A delivery cart, 12 kg loaded on axles 235 mm apart, needs a base to join two swivelling bogies to the body; 1,500 a year, indoors. From its centre, the bogies' 38 mm housings sit at x ±104, with four M4 screws on a 49 mm circle, each 60° from the x axis, and a 6 mm dowel 26 mm toward +x of each must be stopped at ±30° against 11 N m, full diameter ending 1 mm below the top. 3 mm screws join the deck's pillars at (±189, ±58) and (±68, ±112), the tub at (±68, ±130.5), the battery tray at (-53 and -3, ±92) and the skirt at (184, ±24), (-55, ±113) and (-165, ±85); two circuit boards ride on top, on posts at (±57.5, ±39.5) and (73.5 and 134.5, -63.5 and -100.5), two wire saddles snap into 4.8 mm holes at (110, 92) and (-124, 52), leads with 11.5 mm plugs pass through, a crank at x -198 to -203, y 0 to 22, dips 2 mm below the top, and the tub leaves 420 x 280 mm.

Everything meets the base at one level, so a flat plate will do. I laser cut it from 3 mm aluminium 5052, which needs no die and no bend and can stay bare indoors.

About 90 N hangs between axles 235 mm apart: 90 x 235 / 4 = 5,300 N mm. Over 200 mm of net width that is 18 MPa.

The plate is 406 x 252 mm with 73 mm corners. Two cross strips reach out to y ±136 for the tub's screws. A curved slot, 6.8 mm wide, stops each dowel. 11 N m at 26 mm is 423 N, and on 2 mm of plate edge that presses with 35 MPa.

A notch 7 mm deep and 26 mm wide in the -x end clears the crank. Three 16.2 mm holes take snap bushes for the leads. Holes for clinch nuts and board posts are drilled to 4.2 mm, since their press fit needs a truer hole than the laser leaves.

The model, in FreeCAD:

```python
"""Chassis. X and Y count from the plate's centre, Z from the floor under the wheels: the plate lies from 64 to 67."""

import math
import FreeCAD as App
import Part
from FreeCAD import Vector

DISC_IN = 207
ARM_L = 18
ARM_T = 5
PIN_SHOULDER = 4
TUB_SCREW_X = 68
TUB_SCREW_Y = 130.5
END_PILLAR = (189, 58)
SIDE_PILLAR_Y = 112
SKIRT_SCREWS = ((184, 24), (-55, 113), (-165, 85))
CHASSIS_Z, PLATE_T, CHASSIS_X, CHASSIS_Y, CHASSIS_R = 64, 3, 203, 126, 73
GROMMETS, CLINCH_D = ((-163, 52), (172, 0), (-28, -110)), 4.2
GROMMET_D = 16
SADDLES = ((110, 92), (-124, 52))
BATTERY_X = -28
TRAY_SCREW = (25, 92)
MAIN_BOARD = (124, 88)
DRIVER_BOARD = (70, 46)
DRIVER_AT = (104, -82)
BOARD_MARGIN = 4.5
BOGIE_X = 104
SWIVEL_RANGE = 30
STOP_R = 26
STOP_D = 6
HOUSING_D = 38
HOUSING_PCD = 49
SPIGOT_PLAY = 0.4
ARM_X = DISC_IN - PIN_SHOULDER - ARM_T
BOTH = (1, -1)


def polar(radius, angle):
    return radius * math.cos(math.radians(angle)), radius * math.sin(math.radians(angle))


def corners(x, y, at=(0, 0)):
    return [(at[0] + sx * x, at[1] + sy * y) for sy in (-1, 1) for sx in (-1, 1)]


def board_holes(size, at=(0, 0)):
    return corners(size[0] / 2 - BOARD_MARGIN, size[1] / 2 - BOARD_MARGIN, at)


TUB_SCREWS = corners(TUB_SCREW_X, TUB_SCREW_Y)
DECK_SCREWS = corners(*END_PILLAR) + corners(TUB_SCREW_X, SIDE_PILLAR_Y)
HOUSING_SCREWS = corners(*polar(HOUSING_PCD / 2, 60))
SKIRT_BOSSES = [(x, s * y) for x, y in SKIRT_SCREWS for s in BOTH]
TRAY_SCREWS = corners(*TRAY_SCREW, (BATTERY_X, 0))
BOARD_POSTS = board_holes(MAIN_BOARD) + board_holes(DRIVER_BOARD, DRIVER_AT)


def rounded_plate(length, width, radius, at=(0, 0)):
    """A plate with rounded corners, centred on a point."""
    box = Part.makeBox(length, width, PLATE_T, Vector(at[0] - length / 2, at[1] - width / 2, CHASSIS_Z))
    return box.makeFillet(radius, [e for e in box.Edges if e.BoundBox.ZLength > PLATE_T / 2])


def hole(x, y, d):
    return Part.makeCylinder(d / 2, PLATE_T, Vector(x, y, CHASSIS_Z))


def stop_slot():
    """The curved slot whose ends stop a swivel's dowel."""
    play = 0.4
    reach = SWIVEL_RANGE - math.degrees(play / STOP_R) + 0.05
    r = STOP_D / 2 + play

    def point(radius, angle):
        return Vector(*polar(radius, angle), CHASSIS_Z)

    def tip(side):
        return point(STOP_R, side * reach) + Vector(*polar(r, side * (reach + 90)), 0)

    inner, outer = STOP_R - r, STOP_R + r
    wire = Part.Wire([
        Part.Arc(point(outer, -reach), point(outer, 0), point(outer, reach)).toShape(),
        Part.Arc(point(outer, reach), tip(1), point(inner, reach)).toShape(),
        Part.Arc(point(inner, reach), point(inner, 0), point(inner, -reach)).toShape(),
        Part.Arc(point(inner, -reach), tip(-1), point(outer, -reach)).toShape(),
    ])
    return Part.Face(wire).extrude(Vector(0, 0, PLATE_T))


chassis = rounded_plate(2 * CHASSIS_X, 2 * CHASSIS_Y, CHASSIS_R)
for s in BOTH:
    chassis = chassis.fuse(rounded_plate(20, 2 * TUB_SCREW_Y + 11, 5, (s * TUB_SCREW_X, 0)))
chassis = chassis.removeSplitter()

cuts = [rounded_plate(2 * (CHASSIS_X - ARM_X + 2), 26, 2, (-CHASSIS_X, ARM_L - 5))]  # room for the swing arm
for s in BOTH:
    cuts.append(hole(s * BOGIE_X, 0, HOUSING_D + SPIGOT_PLAY))
    cuts += [hole(s * BOGIE_X + x, y, 4.5) for x, y in HOUSING_SCREWS]
    cuts.append(stop_slot().translated(Vector(s * BOGIE_X, 0, 0)))
for points, d in ((DECK_SCREWS + SKIRT_BOSSES, 3.4), (TUB_SCREWS + TRAY_SCREWS + BOARD_POSTS, CLINCH_D), (GROMMETS, GROMMET_D + 0.2), (SADDLES, 4.8)):
    cuts += [hole(x, y, d) for x, y in points]

result = chassis.cut(cuts)
Part.show(result)
```
